Design the panel that closes the front of a rack power supply between two powder-coated walls 426.8 mm apart, with its face 6 mm behind the case's front edge. Heights being from the floor's underside, the floor ends at 3 mm and the cover begins at 174.5 mm; M4 screws come through each wall 32 mm behind the front edge at 28.5, 88.5 and 148.5 mm, and the walls' own 20 mm flanges, of 2.5 mm sheet bent with an inside radius of 2.5 mm, run along floor and cover from 13 mm behind that edge. Five 3 mm lamps shine out in a column at 5.1 mm pitch, centred 195.5 mm left of the middle and 138 mm up, their board needs two M3 supports 173.5 mm left at 128 and 154 mm, a 51 × 35.5 mm film will cover that area, an earth wire needs an M4 stud, and we build 300 a year.

The panel must fit between finished walls, take screws from the side and carry a small lamp board. I fold it from 2.5 mm 5052 aluminium as a channel and powder-coat it.

It is 426.2 mm wide, which leaves 0.3 mm at each wall for two coats of about 0.07 mm and the scatter of the bends. Its 40 mm side flanges hold three pressed-in M4 nuts each. From 6 mm behind the face they are cut back 6.25 mm at top and bottom, so they pass the walls' flanges and the bends of those.

The lamps share one slot, 4 × 24.4 mm. Five separate 4 mm holes at 5.1 mm pitch would leave webs of only 1.1 mm, less than the sheet's thickness. The slot and the two 4.2 mm holes for the board's pressed-in standoffs all lie under the film.

Paint and the gaps make the contact with the walls uncertain, so the left flange has a 4 mm hole for an earth stud, between two of the nuts. Before coating I mask this hole and a 12 mm circle around it on both faces, so that the stud and the wire's lug sit on bare metal.

CAD program (OpenSCAD, mm):

```openscad
// Front panel.

$fn = 96;

HEIGHT = 177;
CASE_W = 431.8;
FLOOR_T = 3;
WALL_T = 2.5;
WALL_H = HEIGHT - FLOOR_T - WALL_T;
MID_Z = FLOOR_T + WALL_H / 2;
RECESS = 6;
PANEL_PLAY = 0.3;  // at each wall, for two coats and a bend's scatter
PANEL_W = CASE_W - 2 * (WALL_T + PANEL_PLAY);
PANEL_H = WALL_H - 0.5;
PANEL_FLANGE = 40;
SIDE_SCREW_Y = 32;
SIDE_SCREW_PITCH = 60;
OVERLAY_AT = [-181.5, 141];
LAMP_X = -195.5;
LAMP_Z = 138;
LAMP_PITCH = 5.1;
LAMP_SLOT = 4;
CLINCH_HOLE_M3 = 4.2;
CLINCH_HOLE_M4 = 5.4;
FRONT_BOND_Z = 58;
LAMP_BOARD_HOLES = [[8, -13], [8, 13]];

SIDE_SCREW_ZS = [for (i = [-1, 0, 1]) HEIGHT / 2 + i * SIDE_SCREW_PITCH];
eps = 0.01;


// A rectangle standing on y = 0, with its two lower corners rounded.
module round_bottom(width, height, r) {
    hull() {
        for (side = [-1, 1])
            translate([side * (width / 2 - r), r])
                circle(r);
        translate([-width / 2, height - 1])
            square([width, 1]);
    }
}

// A sheet along y, folded up at both sides with an inside radius of t.
module channel(t, length, width, leg) {
    rotate([90, 0, 0])
        linear_extrude(length, center = true)
            difference() {
                round_bottom(width, leg, 2 * t);
                translate([0, t])
                    round_bottom(width - 2 * t, leg, t);
            }
}

// The folded panel before it is turned about: its face on z = 0, y the height above the floor's underside, and at each wall a flange with holes for clinch nuts.
module end_panel() {
    difference() {
        translate([0, MID_Z, 0])
            channel(WALL_T, PANEL_H, PANEL_W, PANEL_FLANGE);
        for (side = [-1, 1])
            translate([0, MID_Z + side * PANEL_H / 2, 2 * WALL_T + 1 + PANEL_FLANGE / 2])
                cube([CASE_W, 5 * WALL_T, PANEL_FLANGE], center = true);
        for (z = SIDE_SCREW_ZS)
            translate([0, z, SIDE_SCREW_Y - RECESS])
                rotate([0, 90, 0])
                    cylinder(h = CASE_W, d = CLINCH_HOLE_M4, center = true);
    }
}

difference() {
    rotate([0, 180, 0])
        end_panel();

    // under the overlay
    translate([LAMP_X, LAMP_Z, -WALL_T - eps])
        linear_extrude(WALL_T + 2 * eps)
            hull()
                for (side = [-1, 1])
                    translate([0, side * 2 * LAMP_PITCH])
                        circle(d = LAMP_SLOT);

    // under the overlay
    for (p = LAMP_BOARD_HOLES)
        translate([OVERLAY_AT[0] + p[0], OVERLAY_AT[1] + p[1], -WALL_T - eps])
            cylinder(h = WALL_T + 2 * eps, d = CLINCH_HOLE_M3);

    // for the earth wire's stud
    translate([-PANEL_W / 2 - eps, FRONT_BOND_Z, RECESS - SIDE_SCREW_Y])
        rotate([0, 90, 0])
            cylinder(h = WALL_T + 2 * eps, r = 2);
}
```
